The fibre trays in our splice box are stacked two high on one stud, and each needs a cover that keeps the loops in and carries whatever stands on it. That makes 8,000 covers a year.

Take the stud's axis as datum, mm. The tray is 155 long. It is 92 wide out to x ±49, narrows to 82 by x ±54 and stays so to the ends. Posts at x ±20 have bores of 3.0 at the top, 2.8 at the bottom and 7.8 deep, level with the tray's rim. The stud is M5 and passes through a hub 8.6 across, also level with the rim. The next tray stands on the cover with 1.8 pegs, 1.1 long, at (70.5, 5.2) and (-70.5, -5.2), and must not turn. On the top cover a round nut 16 across presses the stack together, and a paper label of 70 x 37 has to lie flat.

A flat plate that follows the tray's outline, but for four wings that stand 0.7 mm past its long sides, is enough, because the hub under the nut carries its load straight down. I mould it in ABS, 1.2 mm thick, so the next tray's 1.1 mm pegs don't reach through to the fibres.

Two pegs underneath, 2.6 mm across and 2 mm long, drop into the posts' bores. They place the lid and stop it turning while the nut is off. The centre hole is 5.5 mm for the M5 stud.

For the tray above there are 2.6 mm holes at the peg positions, which leave 0.4 mm all round the 1.8 mm pegs. The pegs are 141 mm apart, and moulded parts shrink and warm differently, so a close fit could bind. The holes repeat in all four quarters, so the lid fits either way round. On each side of the nut the top is plain for 61 mm, up to the end holes, and for 77 mm across, between the holes near the long sides, which leaves room for the label if its 70 mm run across the lid, and the mould parts at that face.

The model, in CadQuery:

```python
"""Cassette lid."""

import cadquery as cq

TRAY_L = 155
TRAY_W = 92
TRAY_END_W = 82
SHOULDER_X = (49, 54)
LID_T = 1.2
SIDE_HOLES_X, END_HOLE_Y, PIN_D = (34.5, 44.5), 5.2, 2.6
HUB_HOLE = 5.5
RING_X = 20
RING_HOLE = 3
LID_WING_X, LID_WING, LID_HOLE_Y, LID_HOLE_X = 30, 0.7, 40, 70.5
LID_SLOT, LID_SLOT_X = (2, 5), 73

y = TRAY_W / 2

# A quarter of the lid with its pin holes, mirrored about both axes
lid = (
    cq.Workplane("XY")
    .polyline([
        (0, 0),
        (TRAY_L / 2, 0),
        (TRAY_L / 2, TRAY_END_W / 2),
        (SHOULDER_X[1], TRAY_END_W / 2),
        (SHOULDER_X[0] - LID_WING, y + LID_WING),
        (LID_WING_X, y + LID_WING),
        (LID_WING_X, y),
        (0, y),
    ])
    .close()
    .pushPoints([(x, LID_HOLE_Y) for x in SIDE_HOLES_X] + [(LID_HOLE_X, END_HOLE_Y)])
    .circle(PIN_D / 2)
    .extrude(LID_T)
    .mirror("YZ", union=True)
    .mirror("XZ", union=True)
)

# Hub hole and end slots
hub = cq.Workplane("XY").circle(HUB_HOLE / 2).extrude(LID_T)
slots = (
    cq.Workplane("XY")
    .pushPoints([(-LID_SLOT_X, 0), (LID_SLOT_X, 0)])
    .rect(*LID_SLOT)
    .extrude(LID_T)
)
lid = lid.cut(hub).cut(slots)

# Pegs that sit in the cassette's seats
pegs = (
    cq.Workplane("XY")
    .pushPoints([(-RING_X, 0), (RING_X, 0)])
    .circle(RING_HOLE / 2 - 0.2)
    .extrude(-2)
)

result = lid.union(pegs)
```
